Please design the housing that holds a soft finger's rubber root against a bracket. Datums: z from the finger's exit, x from the bracket's inner face, y from the middle.

- Bracket: flat face at x 4.5, M3 threads at y ±7.5, z 31.8. Its foot has a tongue each side, y 10.35 to 12.2, up to z 8.5, with its inner side at x 2.45. Hang the housing on these tongues. The bracket's head overhangs at z 36.7.
- Root: at x 4.5 its head is 24.4 wide, from z 8 to 25.6, and 28 deep. Below z 8 its waist is 21.2 wide and 26 deep. A 6 mm wide key rises to z 28 over the first 2 mm.
- Air: a knurled 9.04 mm nipple is pressed through the back from inside, at z 18.8. It must take 1 N m.
- Loads: air pushes the root down with 63 N, and the squeezed rubber pushes the bracket off with about 300 N.

Units sit at 31 mm pitch. 4,000 a year, light and smooth outside.

This is a deep pocket with a narrower exit, open toward the bracket. At 4,000 a year I die-cast it in A380, since milling such a pocket would cost far more in time. The die parts at the bracket's face and everything tapers away from it, the sides by 2°.

Walls are 2.5 mm at the sides and back, and 2.2 mm or more on top. Below z 8 the metal closes in round the waist, and this lip carries the root's 63 N. A tab, 4.8 mm thick and up to z 36, takes two countersunk M3 screws and stays under the bracket's head.

Two lugs at the foot reach past the bracket's tongues. Their hooks are an undercut that the two die halves can't form, so a slot is milled behind each one, which leaves 2.2 mm of hook. With the screws above, they hold the bracket shut at both ends.

The nipple's hole is cast undersize and reamed to 9 mm, because a press fit needs a closer size than casting gives.

The part in CadQuery (millimetres):

```python
"""Shell."""

import math
import cadquery as cq

CLEAR = {3: 3.4, 4: 4.5, 5: 5.5, 6: 6.6}
SUNK_HEAD = 5.6
SUNK_RIM = 0.35
SINK_D, SINK_RIM, SUNK_BELOW = 6, 0.4, 0.2  # its countersink, and how far the head lies under the face
EDGE = 0.3  # broken edges and lead-ins
PLATE_T = 4.5
SHELL_SCREW_Y, SHELL_SCREW_Z = 7.5, 31.8
PORT_Z = 18.8
SHELL_X, SHELL_W, SHELL_H, SHELL_R = 35, 29.4, 27.8, 3
SIDE_DRAFT, TOP_DRAFT, LUG_DRAFT, BLEND = 2, 1, 3, 0.8
TAB_T, TAB_TOP, TAB_R = 4.8, 36, 4
LUG_H, LUG_Y, LUG_R, LUG_CORNER = 8, 10.6, 2.4, 1.4
HOOK_T, HOOK_Y, HOOK_R = 2.2, 13.2, 1.1  # the bracket's tongue goes in behind each hook
ROOT_D, ROOT_W, ROOT_TOP, ROOT_R, ROOT_DRAFT = 28, 24.4, 25.6, 1.5, 1.5
WAIST_D, WAIST_R = 26, 3
KEY_W, KEY_T, KEY_TOP, KEY_R, KEY_DRAFT = 6, 2, 28, 1, 4
NIPPLE_D = 9
REAM_STOCK = 0.1
CORE_TAPER = 0.15  # a side, over each cored hole
ROOT_BACK = PLATE_T + ROOT_D


def tan(degrees):
    return math.tan(math.radians(degrees))


def rounded_outline(corners):
    """A wire through (x, y) or (x, y, radius) corners."""
    outline = cq.Wire.makePolygon([cq.Vector(c[0], c[1], 0) for c in corners], close=True)
    for x, y, radius in (c for c in corners if len(c) == 3):
        corner = min(outline.Vertices(), key=lambda v: math.hypot(v.X - x, v.Y - y))
        outline = outline.fillet2D(radius, [corner])
    return outline


BRACKET_TAPS = [(-SHELL_SCREW_Y, SHELL_SCREW_Z), (SHELL_SCREW_Y, SHELL_SCREW_Z), (0, PORT_Z)]  # M3; the last is a spare


def drafted(x0, x1, width, z0, z1, radius, side, top):
    """A block along x with rounded long edges, which narrows from x0 to x1 by the drafts of its sides and of its top and bottom."""
    run = x1 - x0
    block = (
        cq.Workplane("YZ", origin=(x0, 0, (z0 + z1) / 2))
        .rect(width, z1 - z0)
        .workplane(offset=run)
        .rect(width - 2 * run * tan(side), z1 - z0 - 2 * run * tan(top))
        .loft(ruled=True)
    )
    if radius:
        block = block.edges().filter(lambda e: e.BoundingBox().xlen > run / 2).fillet(radius)
    return block


def waist(below):
    half = LUG_Y - WAIST_D * tan(SIDE_DRAFT)
    return (
        cq.Workplane("XY", origin=(0, 0, -below))
        .polyline([(PLATE_T, -LUG_Y), (PLATE_T + WAIST_D, -half), (PLATE_T + WAIST_D, half), (PLATE_T, LUG_Y)])
        .close()
        .extrude(below + LUG_H + ROOT_R)
        .faces(">X")
        .edges("|Z")
        .fillet(WAIST_R)
    )


def root_body(below):
    """The finger's root, which is also the room in the shell: a wide head on a waist that passes between the lugs."""
    head = drafted(PLATE_T, ROOT_BACK, ROOT_W, LUG_H, ROOT_TOP, ROOT_R, SIDE_DRAFT, ROOT_DRAFT)
    key = drafted(PLATE_T, PLATE_T + KEY_T, KEY_W, ROOT_TOP - ROOT_R, KEY_TOP, KEY_R, KEY_DRAFT, KEY_DRAFT)
    return head.faces(">X").edges().fillet(BLEND).union(waist(below)).union(key)


def shell_outside():
    box = (
        drafted(PLATE_T, SHELL_X, SHELL_W, 0, SHELL_H, 0, SIDE_DRAFT, TOP_DRAFT)
        .edges()
        .filter(lambda e: e.Center().x > PLATE_T + 1)
        .fillet(SHELL_R)
    )
    tab = (
        drafted(PLATE_T, PLATE_T + TAB_T, SHELL_W, SHELL_H / 2, TAB_TOP, 0, SIDE_DRAFT, SIDE_DRAFT)
        .edges()
        .filter(lambda e: e.Center().z > TAB_TOP - 1 and abs(e.Center().y) > 1)
        .fillet(TAB_R)
        .faces(">X")
        .edges("not(<Z)")
        .fillet(BLEND)
    )
    x, z = PLATE_T + TAB_T, SHELL_H - TAB_T * tan(TOP_DRAFT)
    blend = (
        cq.Workplane("XZ")
        .polyline([(x - 1, z - 1), (x + 2, z - 1), (x + 2, z + TAB_T * tan(TOP_DRAFT) - TAB_T * tan(TOP_DRAFT) - 2 * tan(TOP_DRAFT)), (x, z), (x, z + 2), (x - 1, z + 2)])
        .close()
        .extrude(SHELL_W / 2 - SHELL_R - 0.5, both=True)
        .edges(cq.selectors.NearestToPointSelector((x, 0, z)))
        .fillet(BLEND)
    )
    return box.union(tab).union(blend)


def shell_lugs():
    """The two lugs as cast, before the hooks are slotted."""
    lean = PLATE_T * tan(LUG_DRAFT)
    sections = [
        rounded_outline([
            (LUG_Y + s, s),
            (SHELL_W / 2 - s, s, SHELL_R - s),
            (SHELL_W / 2 - s, LUG_H - s, LUG_CORNER - s),
            (LUG_Y + s, LUG_H - s, LUG_R - s),
        ]).moved(cq.Plane((x, 0, 0), (0, 1, 0), (1, 0, 0)).location)
        for x, s in ((PLATE_T, 0), (0, lean))
    ]
    lug = cq.Workplane(obj=cq.Solid.makeLoft(sections, True)).faces("<X").edges().fillet(BLEND)
    return lug.union(lug.mirror("XZ"))


def shell_holes():
    """The cored holes: the nipple's, with its lead-in, and two countersinks."""
    face, seat = PLATE_T + TAB_T, SUNK_HEAD / 2 + SUNK_BELOW + SUNK_RIM - SINK_RIM
    sink, cored = seat - CLEAR[3] / 2 - CORE_TAPER, NIPPLE_D / 2 - REAM_STOCK
    start, along = cq.Vector(ROOT_BACK, 0, PORT_Z), cq.Vector(1, 0, 0)
    holes = cq.Workplane(obj=cq.Solid.makeCone(cored, cored - CORE_TAPER, SHELL_X - ROOT_BACK, start, along))
    holes = holes.union(cq.Workplane(obj=cq.Solid.makeCone(NIPPLE_D / 2 + EDGE, NIPPLE_D / 2 - EDGE, 2 * EDGE, start, along)))
    for y, z in BRACKET_TAPS[:2]:
        holes = holes.union(
            cq.Workplane("XY", origin=(face, y, z))
            .polyline([
                (0, 0),
                (0, SINK_D / 2),
                (-SINK_RIM, seat),
                (-SINK_RIM - sink, CLEAR[3] / 2 + CORE_TAPER),
                (-TAB_T, CLEAR[3] / 2),
                (-TAB_T, 0),
            ])
            .close()
            .revolve(360, (0, 0, 0), (1, 0, 0))
        )
    return holes


def shell_casting():
    return shell_outside().cut(root_body(below=1)).union(shell_lugs()).cut(shell_holes())


hook_slots = (
    cq.Workplane("XY", origin=((HOOK_T + PLATE_T) / 2, 0, 0))
    .box(PLATE_T - HOOK_T, 2 * HOOK_Y, LUG_H, centered=(True, True, False))
    .edges("|Z")
    .fillet(HOOK_R)
)
nipple_bore = cq.Workplane("YZ", origin=(ROOT_BACK, 0, PORT_Z)).circle(NIPPLE_D / 2).extrude(SHELL_X - ROOT_BACK)

result = shell_casting().cut(hook_slots).cut(nipple_bore)
```
